Two of these shafts, one above the other, drive the legs of a walking toy. At each end sits an eccentric that carries a leg, and the two legs must run exactly half a turn apart.

Measure along the axis from the toy's middle.

- Bearings: holes 1.58 across, from 6.9 to 8.3 on both sides.
- Eccentrics: each takes the shaft from 8.45 to 11.6, in a bore 1.48 across with a flat 0.44 from the axis. They must never come off in a child's hands.
- Gear: slides on from the plus end, with a 1.52 bore. From -6.2 to -4.8 its seat is 2.24 across with two flats 1.54 apart. It has to stop at -4.8 and keep its angle to the eccentrics.
- The case's floor is at -6.9.

Torque is up to 5.4 N mm at 100 rpm, greased. Both shafts should be the same part: 100,000 a year.

The angle between the legs comes from the shaft alone, so I grind a flat at each end, on opposite sides and 0.45 mm from the axis. Each flat stops at 8.45 mm in a shoulder that seats the eccentric, 0.15 mm clear of the case.

The rest is 1.5 mm steel wire. The torque gives only 5.4 / (π x 1.5³ / 16) = 8 MPa in the round wire and not much more at the flats, so strength isn't the question. A key is upset on it from -6.6 to -4.8, 2.3 mm across with two flats 1.6 apart. It is 0.06 mm over its seat and so grips the gear, sets its angle, and stops it with its end face. Heading makes that without waste.

To hold the eccentrics for good, the ends are riveted over them into heads 2.4 mm across and 0.4 high. A clip could be picked off. So the 23MnB4 stays soft, and it is plated. Turned end for end, the flats would still be opposite, but the key wouldn't suit the gear, so assembly has to watch the direction.

CAD program (FreeCAD, mm):

```python
"""Cam shaft."""

import FreeCAD as App
import Part
from FreeCAD import Vector

END_PLAY = 0.15  # at each end of a shaft
CASE_HALF = 8.3
CASE_FLOOR = 1.4
FLOOR = CASE_HALF - CASE_FLOOR  # inner face of each half's floor
WHEEL_T, LAYER_GAP = 1.0, 0.5
MID_WHEEL_Z = -6.3
CAM_WHEEL_Z = MID_WHEEL_Z + WHEEL_T + LAYER_GAP
FLANGE_T = 1.0
CAM_SHAFT_D = 1.5
CAM_FLAT = 0.45  # from the axis; on opposite sides at the two ends, which sets the legs half a turn apart
CAM_KEY_D = 2.3
CAM_KEY_AF = 1.6
CAM_KEY = (-FLOOR + 2 * END_PLAY, CAM_WHEEL_Z)
RIVET_D, RIVET_H = 2.4, 0.4  # the shaft's ends, spun over the eccentrics
LEG_X = CASE_HALF + END_PLAY
LEG_T = 2.0
BUSH_L = LEG_T + END_PLAY
CAM_END = LEG_X + BUSH_L + FLANGE_T


def cam_key():
    """Round, with two flats."""
    z0, z1 = CAM_KEY
    key = Part.makeCylinder(CAM_KEY_D / 2, z1 - z0, Vector(0, 0, z0))
    flats = Part.makeBox(CAM_KEY_AF, 2 * CAM_KEY_D, z1 - z0, Vector(-CAM_KEY_AF / 2, -CAM_KEY_D, z0))
    return key.common(flats)


def cam_shaft_blank(end):
    """The wire with its key, and a flat at each end, which runs out in a shoulder for the eccentric."""
    wire = Part.makeCylinder(CAM_SHAFT_D / 2, 2 * end, Vector(0, 0, -end))
    # toward +X at the lower end, toward -X at the upper end
    lower = Part.makeBox(CAM_SHAFT_D, 2 * CAM_SHAFT_D, end - LEG_X, Vector(CAM_FLAT, -CAM_SHAFT_D, -end))
    upper = lower.rotated(Vector(0, 0, 0), Vector(0, 1, 0), 180)
    return wire.cut(lower).cut(upper).fuse(cam_key())


shaft = cam_shaft_blank(CAM_END)
for side in (-1, 1):
    out = Vector(0, 0, side)
    rim = Part.makeCylinder(RIVET_D / 2, RIVET_H / 2, out * CAM_END, out)
    crown = Part.makeCone(RIVET_D / 2, RIVET_D / 2 - RIVET_H, RIVET_H / 2, out * (CAM_END + RIVET_H / 2), out)
    shaft = shaft.fuse(rim.fuse(crown))

result = shaft
Part.show(result)
```
